Behind each rear wheel of an indoor standing platform, a small roller hangs just clear of the floor and lands only if the machine tips backward. It turns on a stainless bush, 13.7 mm in diameter and 12.6 mm long between two side faces. The bush's axis is 24.4 mm above the floor and 100 mm behind the axle of a wheel of 96 mm radius. The roller must not touch at the foot of a 1 in 12 ramp, yet should let the machine rock as little as possible. It takes up to 790 N, rolls slowly, gets no grease and must not mark floors. The yearly need is 40.

The diameter is a balance: a large roller catches ramps, a small one lets the machine rock further. At 31.75 mm, and sagging 0.15 mm by its play on the bush, it hangs 8.35 mm off the floor. With the machine pitched 4.76° at the ramp's foot, the roller still clears by 0.3 mm, less what the wheel's tyre gives under load, which is to be tested. A radius half a millimetre larger would touch in any case.

PA6 runs dry on stainless steel and is kind to floors. The 14 mm bore leaves 0.3 mm of play on the bush, and the 12 mm width leaves 0.3 mm a side. Bore pressure is 790 / (13.7 × 10.4) = 5.5 MPa between the chamfers, which suits nylon at slow, rare turns.

It is a plain ring turned from bar, with no tool to pay for at this number. Chamfers of 0.8 mm break all four edges.

The part in OpenSCAD (millimetres):

```openscad
// Anti-tip roller.

$fn = 96;

TIP_ROLLER_D = 31.75;
TIP_ROLLER_W = 12;
TIP_BUSH_D = 14;
TIP_CHAMFER = 0.8;

eps = 0.01;

// A cylinder from z = 0 with both rims chamfered; a negative chamfer flares them.
module chamfered_cylinder(d, h, chamfer) {
    rotate_extrude()
        polygon([
            [0, 0],
            [d / 2 - chamfer, 0],
            [d / 2, abs(chamfer)],
            [d / 2, h - abs(chamfer)],
            [d / 2 - chamfer, h],
            [0, h]
        ]);
}

module tube(outside, bore, h, chamfer = 0.3) {
    difference() {
        chamfered_cylinder(outside, h, chamfer);

        translate([0, 0, -eps])
            cylinder(d = bore, h = h + 2 * eps);

        // Bore chamfers
        translate([0, 0, -eps])
            cylinder(r1 = bore / 2 + chamfer + eps, r2 = bore / 2, h = chamfer + eps);
        translate([0, 0, h - chamfer])
            cylinder(r1 = bore / 2, r2 = bore / 2 + chamfer + eps, h = chamfer + eps);
    }
}

tube(TIP_ROLLER_D, TIP_BUSH_D, TIP_ROLLER_W, TIP_CHAMFER);
```
